Design the piece that keeps a jaw's main pin from turning in the frame's front plate.

Datum: pin axis and the floor of the recess in the plate. The recess is 175 mm in diameter and 10 mm deep, with six M12 threads, 17 mm deep, on a 134 mm circle. The pin ends in a square of 69.8 mm across flats, with its corners turned to 92 mm diameter. Two of the threads lie level with the pin axis, and two of the square's flats are level too. The square reaches from 2 mm below the floor to 21 mm above it, and a grease nipple sits sunk in its end and has to stay reachable.

The pin's seats grip it under load. For what is left, allow 2 kN m on your part, in both directions. It faces rubble and grit, so nothing on it should stand proud to be knocked off. The call is for 120 a year.

A disc with a square window does this: the pin's end shows through it, so the nipple can be greased with the cap in place. I turn the disc from C45 to 174.8 mm, an easy fit in the recess, and then mill the window, 70 mm square. Its corners have a 5.5 mm radius, which an end mill can reach and which still clears the pin's rounded corners.

2 kN m on six screws at 67 mm radius is 5 kN each, which their clamping holds by friction. The cap is 18 mm thick. The screw heads lie in 20 mm counterbores, 14 mm deep: 12 mm of head, 1.5 mm of lock washer and half a millimetre to spare under the face. That leaves only 4 mm of metal under each head, a grip too short to keep its preload by itself, hence the lock washers.

The model, in FreeCAD:

```python
"""Pivot cap."""

import FreeCAD as App
import Part
from FreeCAD import Vector
from math import cos, radians, sin

LEAD_IN = 1
RUNNING = 0.1
CAP_D = 175
CAP_T = 18
CAP_PCD = 134
SQUARE = 70
DOWN = Vector(0, 0, -1)


def polar(radius, angle, centre=(0, 0)):
    return (centre[0] + radius * cos(radians(angle)), centre[1] + radius * sin(radians(angle)))


def circle_of(diameter, count, start=0, centre=(0, 0)):
    return [polar(diameter / 2, start + k * 360 / count, centre) for k in range(count)]


def rims(piece, diameter, *heights):
    """The round edges of that diameter at those heights."""
    rounds = [e for e in piece.Edges if isinstance(e.Curve, Part.Circle)]
    return [e for e in rounds if abs(2 * e.Curve.Radius - diameter) < 0.01 and any(abs(e.Curve.Center.z - z) < 0.01 for z in heights)]


CAP_SCREWS = circle_of(CAP_PCD, 6)
CAP_BORE_L = 14  # head and lock washer lie half a millimetre under the face


def cap_holes(places, thickness):
    """Through holes, then counterbores, for M12 socket screws."""
    return [Part.makeCylinder(d / 2, depth, Vector(*p, thickness), DOWN) for d, depth in ((13.5, thickness), (20, CAP_BORE_L)) for p in places]


CAP_HOLES = cap_holes(CAP_SCREWS, CAP_T)


def cap_blank():
    blank = Part.makeCylinder(CAP_D / 2 - RUNNING, CAP_T)
    return blank.makeChamfer(LEAD_IN, rims(blank, CAP_D - 2 * RUNNING, 0, CAP_T))


def cap_window():
    window = Part.makeBox(SQUARE, SQUARE, CAP_T, Vector(-SQUARE / 2, -SQUARE / 2, 0))
    corners = [e for e in window.Edges if abs(e.CenterOfMass.z - CAP_T / 2) < 0.01]
    return window.makeFillet(5.5, corners)


cap = cap_blank().cut(cap_window())
for hole in CAP_HOLES:
    cap = cap.cut(hole)

result = cap.removeSplitter()
Part.show(result)
```
